Front half of a toy robot's right shoulder. A child swings the arm ±45° about X, and it stays there. Datum in mm: X to the robot's left, Y up from the floor, Z forward from the seam.
- Body: bore 15.4 about Y 123.5, from X −32 to −35, for an O-ring 13 × 1.5. Outside it a round pocket of 15 radius reaches X −39.5.
- Stop rib inside the body: Y 115.4 to 117, tip at Z 10.5, X −29.1 to −32.
- Back half: socket 4 wide, 0.8 deep, for a 2.3 screw at (−45, 124).
- Upper arm: its end plane passes (−55.5, 120.5), facing the shoulder; the arm runs outward, 42° downward. Its 2.4 wall has an opening 9.2 wide, 4.05 deep from the seam.
- Loads: 90 N down on the hand at (−77, 91); 0.34 N m of twist.
- 100,000 a year.

The pull on the hand governs: 90 N × 43.5 mm = 3.9 N m at the middle of the bore. There the journal is thinnest, under the O-ring's groove: 13 mm outside and 8.4 mm inside for both halves together. That gives 3.9 N m / 178 mm³ = 22 MPa, about half of what ABS stands.

The journal is 15.1 mm across, and the groove 1.05 mm deep, so the ring is squeezed by 0.3 mm and holds the pose. A flange of 19.2 mm inside the body keeps the arm in. Half a lug below it meets the rib at 45°; 0.34 N m on a 7.35 mm lever puts 46 N on its corner.

At the other end half a tenon, 9 wide and 4 mm deep, enters the upper arm, with a flange 1.6 mm proud behind its wall. The rest is a hollow guard with 1.6 mm walls, injection moulded in one pull.

The model, in build123d:

```python
"""Right shoulder front."""

import math
from bisect import bisect
from functools import cache
from itertools import accumulate
from build123d import *

FRONT = 1
WALL = 1.6
RIB = 1.2
DRAFT = 1
BOSS_DRAFT = 0.6
SHELL_DRAFT = 1.5
GAP = 0.15
LEAD = 0.3
RELIEF = 0.5
FAR = 50  # past every wall
PILOT_D, CLEAR_D, BOSS_D, WELL_D, TUBE_D = 1.9, 2.5, 4.6, 4.9, 7.2
SPIGOT_D, SPIGOT_H, SEAT = 3.8, 0.8, 2.4
SHOULDER_Z = 123.5
SHOULDER_X = 35
SHOULDER_SEAT, SHOULDER_R, SHOULDER_BORE_R, SHOULDER_FLANGE_R, SHOULDER_FLANGE_T = 3, 7.55, 4.2, 9.6, 2.6
GROOVE_W = 2
GROOVE_DEPTH = 1.05
GROOVE_R = 0.4
SHOULDER_LUG = (12.6, 4.4)
GUARD_ROWS = ((SHOULDER_X + 2 * GAP, 114.5, 134, 10.5, 2.4), (36.5, 112.5, 135.5, 13, 2.5), (41, 111, 136, 14.5, 2.5), (47, 111.5, 135.5, 14, 2.5),
              (51, 113, 134, 13, 2.4), (52.5, 115, 132.5, 11, 2.3))
SLEEVE_ROWS = ((42, 115, 134.5, 9.5, 2), (54, 109, 131.5, 10.5, 2), (62, 104, 127.5, 10.5, 2), (67, 102, 124, 9.5, 2))
GUARD_MARKS = [[(41.5, 131.5), (48, 123.5, 1), (42.5, 120)], [(38, 130.5), (40, 131), (41, 120), (39.5, 119.5)]]
ARMPIT = Pos(55.5, 120.5) * Rot(Z=-42)
TENON_W = 9
TENON_H = 4
TENON_WALL = 2
TENON_FLANGE = 1.6
JOINT_WALL = 2.4
SHOULDER_SCREW = (45, 124)
SHOULDER_PILOT = 11
JOURNAL_WALL = 2.6


def tan(angle):
    return math.tan(math.radians(angle))


def oblong(x0, x1, y0, y1, radius=0):
    return [(x0, y0, radius), (x1, y0, radius), (x1, y1, radius), (x0, y1, radius)]


def outline(corners, z=0, grow=0):
    """A face at height z through corners (x, y) or (x, y, radius), set out by grow."""
    spots = [Vector(c[0], c[1], z) for c in corners]
    hand = math.copysign(1, sum(a.cross(b).Z for a, b in zip(spots, spots[1:] + spots[:1])))
    bends = []
    for k, here in enumerate(spots):
        before, after = (here - spots[k - 1]).normalized(), (spots[(k + 1) % len(spots)] - here).normalized()
        turn = hand * math.atan2(before.cross(after).Z, before.dot(after))
        out = (before + after).cross(Vector(0, 0, hand)).normalized()
        here += out * grow / math.cos(turn / 2)
        if len(corners[k]) > 2 and corners[k][2]:
            radius = math.copysign(max(corners[k][2] + grow * math.copysign(1, turn), 0.1), turn)
            leg = radius * math.tan(turn / 2)
            bends.append((here - before * leg, here - out * radius * (1 / math.cos(turn / 2) - 1), here + after * leg))
        else:
            bends.append((here,))
    edges = []
    for last, bend in zip(bends[-1:] + bends, bends):
        edges += [Edge.make_line(last[-1], bend[0])] + ([Edge.make_three_point_arc(*bend)] if len(bend) > 1 else [])
    return Face(Wire(edges))


def prism(corners, z0, z1, grow=0, draft=DRAFT):
    """An outline that has its size at z0 and narrows toward z1 by the draft; a negative draft widens it."""
    with BuildPart() as solid:
        loft([outline(corners, z0, grow), outline(corners, z1, grow - abs(z1 - z0) * tan(draft))], ruled=True)
    return solid.part


def turned(profile, at=(0, 0)):
    """A profile (radius, z) revolved about the upright through at."""
    with BuildPart() as solid:
        revolve(Plane.XZ * outline(profile), Axis.Z)
    return solid.part.moved(Pos(*at))


def half_turned(profile, side):
    """A profile (x, radius) revolved about X, on one side of the parting."""
    with BuildPart() as solid:
        revolve(outline([(x, side * radius, *rest) for x, radius, *rest in profile]), Axis.X, 180)
    return solid.part


def post(d, at, tip, root, lead=0, draft=BOSS_DRAFT):
    """A round boss, peg or core pin: d across at its tip, with a lead-in, and thicker toward its root."""
    way, r = math.copysign(lead, root - tip), d / 2
    return turned([(0, tip), *([(r - lead, tip)] if lead else []), (r, tip + way), (r + abs(root - tip) * tan(draft), root), (0, root)], at)


def bore(d, at, mouth, floor, lead=LEAD, draft=0):
    """The room of a hole that is d across behind the lead-in at its mouth, and narrows by the draft."""
    way, r = math.copysign(1, floor - mouth), d / 2
    chamfered = [(r + lead + 0.1, mouth - 0.1 * way), (r, mouth + lead * way)] if lead else [(r, mouth - 0.1 * way)]
    return turned([(0, mouth - 0.1 * way), *chamfered, (r - abs(floor - mouth) * tan(draft), floor), (0, floor)], at)


def smooth(rows, count):
    """So many rows at even steps, on curves that pass through the given ones and never overshoot them."""
    steps = [math.hypot(b[0] - a[0], max(abs(v - u) for u, v in zip(a[1:4], b[1:4]))) for a, b in zip(rows, rows[1:])]
    rates = [[(v - u) / h for u, v in zip(a, b)] for a, b, h in zip(rows, rows[1:], steps)]
    slopes = [rates[0], *([2 * p * q / (p + q) if p * q > 0 else 0 for p, q in zip(a, b)] for a, b in zip(rates, rates[1:])), rates[-1]]
    marks, out = [0, *accumulate(steps)], []
    for i in range(count):
        s = marks[-1] * i / (count - 1)
        k = min(bisect(marks, s), len(steps)) - 1
        t, h = (s - marks[k]) / steps[k], steps[k]
        out.append([(1 + 2 * t) * (1 - t) ** 2 * a + t * (1 - t) ** 2 * h * p + t * t * (3 - 2 * t) * b + t * t * (t - 1) * h * q
                    for a, b, p, q in zip(rows[k], rows[k + 1], slopes[k], slopes[k + 1])])
    return out


def inset(rows, wall):
    """The rows of the surface that lies one wall inside; a negative wall gives the one outside."""
    fine, first, last, out = smooth(rows, 1200), rows[0][0] + wall, rows[-1][0] - wall, []
    inner, outer = (min, max) if wall > 0 else (max, min)
    for k in range(61):
        along = first + (last - first) * (1 - math.cos(math.pi * k / 60)) / 2
        near = [(r, math.copysign(math.sqrt(max(wall ** 2 - (r[0] - along) ** 2, 0)), wall)) for r in fine if abs(r[0] - along) < abs(wall) + 1e-4]
        out.append((along, outer(r[1] + w for r, w in near), inner(r[2] - w for r, w in near), inner(r[3] - w for r, w in near),
                    min(near, key=lambda n: abs(n[0][0] - along))[0][4]))
    return out


def spaced(rows, count):
    """So many rows for a loft, closer together where the outline turns."""
    fine = smooth(rows, 400)
    ways = [[math.atan2(b[i] - a[i], b[0] - a[0]) for i in (1, 2, 3)] for a, b in zip(fine, fine[1:])]
    turns = [0, *(max(abs(q - p) for p, q in zip(a, b)) for a, b in zip(ways, ways[1:]))]
    run = [0, *accumulate(1 + 60 * sum(t * max(1 - abs(j - k) / 16, 0) for j, t in enumerate(turns)) / 16 for k in range(len(turns)))]
    return [fine[min(bisect(run, run[-1] * k / (count - 1)) - 1, 399)] for k in range(count - 1)] + fine[-1:]


def section(row, side, base, lean, lying, blunt=0):
    """Half a rounded outline that stands on the parting; its flanks lean in by the draft."""
    along, start, stop, high, full = row
    middle, half, high = (start + stop) / 2, (stop - start) / 2, high - base
    flank = high * tan(SHELL_DRAFT)
    spot = lambda across, z: Vector(*((along - lean * z, across) if lying else (across, along - lean * z)), side * z)
    turns = [k * math.pi / 400 for k in range(401)]
    power = lambda t: 2 / (full + blunt * (t < math.pi / 2))
    rise = [math.sin(t) ** power(t) if 0 < k < 400 else 0 for k, t in enumerate(turns)]
    fine = [spot(middle + (half - flank * r) * math.copysign(abs(math.cos(t)) ** power(t), math.cos(t)), base + high * r) for t, r in zip(turns, rise)]
    run = [0, *accumulate((b - a).length for a, b in zip(fine, fine[1:]))]
    marks = [(bisect(run, s := run[-1] * k / 12) - 1, s) for k in range(1, 12)]
    points = [fine[0], *(fine[i] + (fine[i + 1] - fine[i]) * ((s - run[i]) / (run[i + 1] - run[i])) for i, s in marks), fine[-1]]
    ways = [(spot(-flank, way * high) - spot(0, 0)).normalized() * (run[-1] / 12) for way in (1, -1)]
    return Face(Wire([Edge.make_spline(points, ways, parameters=list(range(13)), scale=False), Edge.make_line(fine[-1], fine[0])]))


@cache
def body(rows, side, wall=0, lying=False, count=28, blunt=0):
    """One half of a sculpted body, lofted along Y (lying: along X) through rows (along, from, to, high, fullness).
    Fullness 2 is an ellipse, 4 nearly square; blunt adds to it on the far side. With a wall it is the room inside, which reaches past the parting."""
    rows = spaced(inset(rows, wall) if wall else rows, count)
    first, last = rows[0][0], rows[-1][0]
    with BuildPart() as solid:
        loft([section(r, side, -0.5 * bool(wall), tan(SHELL_DRAFT) * (2 * (r[0] - first) / (last - first) - 1), lying, blunt) for r in rows])
    return solid.part


def patch(skin, corners, side=1, grow=0, draft=0, reach=FAR):
    """What lies of a body within an outline."""
    with BuildPart() as solid:
        add(prism(corners, 0, side * reach, grow, draft))
        add(skin, mode=Mode.INTERSECT)
    return solid.part


def boss(at, side, tip=-1, d=BOSS_D):
    """A round boss that runs from its tip to the wall of a half shell."""
    return post(d, at, side * tip, side * FAR)


def spigot(at, side, meet=0):
    """The end of a screw boss, which enters the other half."""
    return post(SPIGOT_D, at, side * (meet - SPIGOT_H), side * (meet + 0.5), 0.2)


def pilot(at, side, depth, meet=0):
    return bore(PILOT_D, at, side * (meet - SPIGOT_H), side * depth, 0.2, BOSS_DRAFT)


def well(at, side, meet=0):
    """The socket on whose floor a spigot bears, the screw's clearance hole and the well for its head."""
    socket, deep, wide = SPIGOT_D / 2 + 0.1, SPIGOT_H, WELL_D / 2
    profile = [(0, -0.1), (socket + 0.3, -0.1), (socket, 0.2), (socket, deep), (CLEAR_D / 2, deep), (CLEAR_D / 2, SEAT), (wide, SEAT), (wide + FAR * tan(BOSS_DRAFT), FAR), (0, FAR)]
    return turned([(r, side * (meet + z)) for r, z in profile], at)


def beyond(joint, start, stop, side):
    """The slice between two planes across a joint of the arm."""
    return joint * prism(oblong(start, stop, -FAR, FAR), 0, side * 20)


def tenon(joint, side):
    """Half a flanged tenon, which the upper arm's halves close round."""
    half, wide = TENON_W / 2, TENON_W / 2 + TENON_FLANGE
    return [joint * prism(oblong(-1, JOINT_WALL + 1, -half, half), 0, side * TENON_H),
            joint * prism(oblong(JOINT_WALL + GAP, 2 * JOINT_WALL + GAP, -wide, wide, 0.4), 0, side * (TENON_H + TENON_FLANGE))]


def tenon_core(joint, side):
    return joint * prism(oblong(-JOINT_WALL - 1, 3 * JOINT_WALL, TENON_WALL - TENON_W / 2, TENON_W / 2 - TENON_WALL), 0, side * (TENON_H - TENON_WALL))


def arm_boss(at, side):
    """The front half has a screw's boss, and the back half the tube for its well."""
    return boss(at, side, d=BOSS_D if side == FRONT else TUBE_D)


def arm_hole(at, side, depth):
    return pilot(at, side, depth) if side == FRONT else well(at, side)


@cache
def shoulder(side):
    guard = lambda wall=0: body(GUARD_ROWS, side, wall, lying=True, count=16)
    sleeve = lambda wall=0: body(SLEEVE_ROWS, side, wall, lying=True, count=8)
    seat, groove = SHOULDER_X - SHOULDER_SEAT - 0.2, SHOULDER_R - GROOVE_DEPTH
    middle = SHOULDER_X - SHOULDER_SEAT / 2
    journal = [(seat - SHOULDER_FLANGE_T - 0.3, 0), (seat - SHOULDER_FLANGE_T + 0.1, SHOULDER_FLANGE_R), (seat - 0.1, SHOULDER_FLANGE_R), (seat, SHOULDER_R),
               (middle - GROOVE_W / 2, SHOULDER_R), (middle - GROOVE_W / 2 + 0.05, groove, GROOVE_R), (middle + GROOVE_W / 2 - 0.05, groove, GROOVE_R),
               (middle + GROOVE_W / 2, SHOULDER_R), (SHOULDER_X + RIB, SHOULDER_R), (SHOULDER_X + RIB, 0)]
    reach, width = SHOULDER_LUG
    with BuildPart() as half:
        add([guard(), sleeve()])
        if side == FRONT:
            add([patch(guard().moved(Pos(Z=RELIEF)), mark) for mark in GUARD_MARKS])
        add(beyond(ARMPIT, -FAR, -0.1, side), mode=Mode.INTERSECT)
        with BuildPart(mode=Mode.SUBTRACT):
            add([guard(WALL), sleeve(WALL)])
            add(beyond(ARMPIT, -FAR, -0.1 - JOINT_WALL, side), mode=Mode.INTERSECT)
            add(beyond(Pos(GUARD_ROWS[0][0], SHOULDER_Z), JOURNAL_WALL, FAR, side), mode=Mode.INTERSECT)
            add(arm_boss(SHOULDER_SCREW, side), mode=Mode.SUBTRACT)
        add(Pos(Y=SHOULDER_Z) * half_turned(journal, side))
        add(prism(oblong(seat - SHOULDER_FLANGE_T + 0.2, seat - 0.2, SHOULDER_Z - reach, SHOULDER_Z - SHOULDER_R), 0, side * width / 2, draft=0))  # stop lug
        add(tenon(ARMPIT, side))
        add([tenon_core(ARMPIT, side), Pos(Y=SHOULDER_Z) * half_turned(oblong(seat - 4, SHOULDER_X + 4, 0, SHOULDER_BORE_R), side)], mode=Mode.SUBTRACT)
        if side == FRONT:
            add(spigot(SHOULDER_SCREW, side))
        add(arm_hole(SHOULDER_SCREW, side, SHOULDER_PILOT), mode=Mode.SUBTRACT)
    return half.part


piece = shoulder(FRONT)
plane = Plane.YZ

with BuildPart() as other:
    mirror(piece, about=plane)

result = other.part
```
